Half a turn of a small stepper motor must raise a pen by 10 mm, and the pen must be free to rest on the paper when lowered. Datum: the motor shaft's axis, v up.

The shaft is 5 mm across, 4.5 mm over its flat. The pen's slide rests on your part through a steel pin, 4 mm across, that moves vertically above the shaft. Pen up, the pin's axis is at v 19; pen down, at v 9. The load on it is about 2 N. A fixed 4 mm steel pin at (14, 5) is the home stop: with the pen up, the part must just touch it. The motor finds home by stepping against this pin, with up to 100 N mm.

All this happens in an 8 mm gap between two plates. It works thousands of times a day just above paper, so no grease. 2,000 a year.

A round disc set off centre does this with the simplest shape. The pin's two heights fix it: 24 mm across, with the shaft 5 mm from its middle. With the pen up, the disc's centre is level with the home stop, and 12 + 2 = 14 mm brings them into touch.

Acetal runs dry against steel pins. The disc is 6 mm thick, leaving 1 mm to each plate.

Lifting takes about 17 N mm: the pin presses on the rim with up to 2.3 N, 5 mm off the shaft, and rubs 12 mm off it with a friction of 0.2. The home stop asks more, the motor's 100 N mm. A D-shaped bore takes this by the shaft's flat: 100 N at a lever of 1 mm, on half the flat, 1.5 × 6 mm, is 11 MPa on average and 22 MPa at the flat's edge. Acetal yields at some 65 MPa. The bore is 0.08 mm under size, and the press fit holds the cam without a screw.

A solid disc would sink as it cools. A pocket in one face leaves rim, hub and web all 1.6 mm thick, save for 2.1 mm in the hub behind the bore's flat. Walls have 0.5° draft, and the far edge of the rim is rounded by 0.5 mm.

The model, in CadQuery:

```python
"""Lift cam. An eccentric disc, centred on its origin. The shaft lies toward -y and drives it by its flat."""

import math

import cadquery as cq

SHAFT_D = 5
SHAFT_FLAT = 4.5
DRAFT = 0.5  # degrees
LIFT = 10
CAM_D = 24
CAM_T = 6
CAM_WALL = 1.6
CAM_ROOT = 0.5
CAM_GRIP = 0.08
CAM_CORNER = 0.5


def cam_bore():
    """About the shaft's axis, with the flat toward -x."""
    r = (SHAFT_D - CAM_GRIP) / 2
    flat = (SHAFT_D + CAM_GRIP) / 2 - SHAFT_FLAT
    half = math.sqrt(r**2 - flat**2)
    return (
        cq.Workplane("XY")
        .moveTo(flat, -half)
        .threePointArc((r, 0), (flat, half))
        .close()
        .extrude(CAM_T)
        .edges("|Z and <X")
        .fillet(CAM_CORNER)
    )


def cam_hollows():
    """The bore, and the pocket, open toward the motor, that leaves rim, hub and web of one thickness except behind the bore's flat."""
    deep = CAM_T - CAM_WALL
    hub = (
        cq.Workplane("XY", origin=(0, -LIFT / 2, 0))
        .circle(SHAFT_D / 2 + CAM_WALL)
        .extrude(deep, taper=-DRAFT)
    )
    return (
        cq.Workplane("XY")
        .circle(CAM_D / 2 - CAM_WALL)
        .extrude(deep, taper=DRAFT)
        .cut(hub)
        .faces(">Z")
        .edges()
        .fillet(CAM_ROOT)
        .union(cam_bore().translate((0, -LIFT / 2, 0)))
    )


result = (
    cq.Workplane("XY")
    .circle(CAM_D / 2)
    .extrude(CAM_T, taper=DRAFT)
    .faces(">Z")
    .edges()
    .fillet(CAM_ROOT)
    .cut(cam_hollows())
)
```
